- Outer skin of a robot's rear half.
- Datum: floor and turning axis; y rearward.
- Stands on a base plate 650 mm wide, top at z 30, ending at y 460 with 80 mm corners. A rim is welded on at z 210. The front half starts 1 mm ahead of it, at y -0.5.
- Frame brackets, M5 at z 58: on the sides at y 135 and 347, at the back at x ±170. Welded frame, 1 mm out either way.
- Drive wheels: radius 90 at y 0, z 90; they rise 12 mm.
- Battery, 250 wide, z 30 to 190, slides out rearward. Its hatch has M4 screws at x ±140, z 59 and 175.
- Corner lenses: 19.6 high at z 53, 104 wide.
- Button plate behind: centre x 200, z 151; two 22 mm buttons stacked 38 apart; M3 screws at x ±28 from it.
- Right: display mouth 102 x 66 at y 302, z 164.
- Left: inspection opening at y 330, z 130, cover screws M3 at ±19.
- 300 a year.

At 300 a year a press tool would not pay, so the skin is one strip of 1.5 mm DC01. The laser cuts the openings in the flat, the edges are brushed, and only the two 80 mm corners are rolled.

The battery's opening is 260 mm wide, reaches z 194 and is open at the bottom, so the battery slides straight out over the base plate with 5 mm on each side. The rim above and the base below hold the wall's shape there.

The wheel arches have a radius of 113 mm. A wheel that has risen 12 mm still has 11 mm of air.

The frame's screws pass through slots 7.5 x 5.5 mm, lying level, which take up its 1 mm of error. The hatch and the inspection cover screw into clinch nuts, since thread in 1.5 mm sheet would strip. The nuts' holes are drilled after rolling. The button plate has its nuts on itself, so the wall needs only clearance holes and a 44 x 82 mm window.

The part in CadQuery (millimetres):

```python
"""Rear wall."""

import math
import cadquery as cq

SIDES = (1, -1)  # right, then left
CORNERS = ((1, -1), (-1, -1), (1, 1), (-1, 1))  # lower right, lower left, upper right, upper left
CLEAR = {3: 3.4, 5: 5.5}  # ISO 273 clearance holes
CLINCH = {3: (4.2, 6.3, 1.5), 4: (5.4, 7.9, 2)}  # self-clinching nuts: hole, body, height
SLOT_PLAY = 2


def polar(radius, angle):
    return radius * math.cos(math.radians(angle)), radius * math.sin(math.radians(angle))


def four(x, y, centre=(0, 0)):
    return [(centre[0] + sx * x, centre[1] + sy * y) for sx, sy in CORNERS]


WIDTH, LENGTH, CORNER_R, SKIN = 650, 920, 80, 1.5
HALF_W, HALF_L = WIDTH / 2, LENGTH / 2
SEAM = 1  # between the front and the rear half
TOP_Z = 212
RIM_T = 2
ARCH_R = 113
SIDE_SCREW_Y = (135, 347)
SIDE_SCREW_Z = 58
LIGHT_Z = 53
LIGHT_H = 20
LIGHT_ARC = 84
POCKET = (102, 66)
POCKET_Y = 302
POCKET_Z = 164
SERVICE_Y = 330
SERVICE_Z = 130
SERVICE_SCREW = 19
DOOR_Z = 117
DOOR_SCREW = (140, 58)
DOORWAY = (260, 194)
REAR_SCREW_X = 170
REAR_PANEL_AT = (200, 151)
REAR_OPENING = (44, 82)
REAR_PANEL_SCREW = 28
FLOOR = 30
WHEEL_D = 180
WHEEL_Z = WHEEL_D / 2


def shifted(spots, by):
    return [(x + by[0], y + by[1]) for x, y in spots]


def rounded(width, height, radius):
    return cq.Sketch().rect(width, height).vertices().fillet(radius)


WALL_TOP = TOP_Z - RIM_T
REAR_FACE = cq.Workplane("XZ", origin=(0, HALF_L, 0))
RIGHT_FACE = cq.Workplane("YZ", origin=(HALF_W, 0, 0))
LEFT_FACE = cq.Workplane("YZ", origin=(-HALF_W, 0, 0))
SERVICE_SPOTS = [(SERVICE_Y, SERVICE_Z + s * SERVICE_SCREW) for s in SIDES]
DOOR_SPOTS = four(*DOOR_SCREW, (0, DOOR_Z))
REAR_PANEL_SCREWS = [(s * REAR_PANEL_SCREW, 0) for s in SIDES]


def block(inset):
    """The space within the wall's outer face, less an inset at the sides and the rear."""
    return (
        cq.Workplane("XY", origin=(0, SEAM / 2, FLOOR))
        .box(WIDTH - 2 * inset, HALF_L - SEAM / 2 - inset, WALL_TOP - FLOOR, centered=(True, False, False))
        .edges("|Z and >Y")
        .fillet(CORNER_R - inset)
    )


def wall():
    """The band round the rear, with its wheel arches, light slots and side screw holes."""
    arches = (
        cq.Workplane("YZ")
        .moveTo(-ARCH_R, 0)
        .lineTo(-ARCH_R, WHEEL_Z)
        .threePointArc((0, WHEEL_Z + ARCH_R), (ARCH_R, WHEEL_Z))
        .lineTo(ARCH_R, 0)
        .close()
        .extrude(WIDTH, both=True)
    )
    screws = (
        cq.Workplane("YZ")
        .pushPoints([(y, SIDE_SCREW_Z) for y in SIDE_SCREW_Y])
        .slot2D(CLEAR[5] + SLOT_PLAY, CLEAR[5])
        .extrude(WIDTH, both=True)
    )
    band = block(0).cut(block(SKIN)).cut(arches).cut(screws)
    for sx in SIDES:
        middle = math.degrees(math.atan2(1, sx))
        light = (
            cq.Workplane("XY", origin=(sx * (HALF_W - CORNER_R), HALF_L - CORNER_R, LIGHT_Z))
            .polyline([(0, 0), polar(2 * CORNER_R, middle - LIGHT_ARC / 2), polar(2 * CORNER_R, middle + LIGHT_ARC / 2)])
            .close()
            .extrude(LIGHT_H / 2, both=True)
        )
        band = band.cut(light)
    return band


doorway = REAR_FACE.placeSketch(rounded(DOORWAY[0], 2 * DOORWAY[1], 3)).extrude(SKIN)
rear_opening = (
    cq.Workplane("XZ", origin=(REAR_PANEL_AT[0], HALF_L, REAR_PANEL_AT[1]))
    .placeSketch(rounded(*REAR_OPENING, 3))
    .extrude(SKIN)
)
rear_holes = (
    REAR_FACE.pushPoints(shifted(REAR_PANEL_SCREWS, REAR_PANEL_AT))
    .circle(CLEAR[3] / 2)
    .pushPoints(DOOR_SPOTS)
    .circle(CLINCH[4][0] / 2)
    .pushPoints([(s * REAR_SCREW_X, SIDE_SCREW_Z) for s in SIDES])
    .slot2D(CLEAR[5] + SLOT_PLAY, CLEAR[5])
    .extrude(SKIN)
)
pocket = RIGHT_FACE.center(POCKET_Y, POCKET_Z).placeSketch(rounded(*POCKET, 2)).extrude(-SKIN)
inspection = LEFT_FACE.center(SERVICE_Y, SERVICE_Z).placeSketch(rounded(36, 26, 4)).extrude(SKIN)  # inspection opening
service_holes = LEFT_FACE.pushPoints(SERVICE_SPOTS).circle(CLINCH[3][0] / 2).extrude(SKIN)

result = (
    wall()
    .cut(doorway)
    .cut(rear_opening)
    .cut(rear_holes)
    .cut(pocket)
    .cut(inspection)
    .cut(service_holes)
)
```
